For the swinging arm of a patient lift we need the hub at its pivot end.

The hub turns 60° on a 10 mm shoulder screw between two fixed plates, 32 mm apart. It runs on two plastic bushes, one from each side: 12 mm outside, 10 mm long, with a flange 1 mm thick that bears on the plate. The arm, a rectangular steel tube 25 mm wide and 40 mm deep, is welded on radially.

Opposite the arm, the fixed strut ends 28 mm from the pivot axis, and the gap there must not open or close on a finger at any angle. The pivot carries up to 2,300 N, about once a minute at most. The plates and the hub are powder coated, so allow for that in the width. 300 a year.

A gap that stays the same while the arm swings calls for a round hub. At 50 mm in diameter it comes within 3 mm of the strut's end, and the 40 mm deep arm still lands wholly on its curve.

The width follows from the fork: 32 mm, less two 1 mm flanges, less 1 mm of end play for coating and plate tolerance, leaves 29 mm.

The bore is reamed to 12 mm H7 right through, so both bushes are in line. They share 2,300 N over 2 × 10 × 10 mm, or 11.5 MPa, which suits slow swinging on plastic. Small 0.3 mm bevels at both mouths lead the bushes in.

It is turned from S235 bar, because it must weld to the arm, and the bore is masked when the arm is coated. Nothing on it needs milling.

CAD program (FreeCAD, mm):

```python
"""Arm boss."""

import FreeCAD as App
import Part
from FreeCAD import Vector

RING_EDGE = 0.3
SLEEVE = 32
BOSS = 50
BUSH_FLANGE = 1
END_PLAY = 1  # in every fork: it takes up the powder coat and the tolerance of plate and tube
BOSS_LENGTH = SLEEVE - 2 * BUSH_FLANGE - END_PLAY


def turned(profile):
    """A round piece from its (radius, z) corners."""
    points = [Vector(r, 0, z) for r, z in profile]
    face = Part.Face(Part.makePolygon(points + points[:1]))
    return face.revolve(Vector(0, 0, 0), Vector(0, 0, 1), 360)


inside = 12
outside = BOSS
length = BOSS_LENGTH

a, b, c = inside / 2, outside / 2, RING_EDGE

result = turned([(a + c, 0), (b, 0), (b, length - c), (b - c, length), (a + c, length), (a, length - c), (a, c)])
Part.show(result)
```
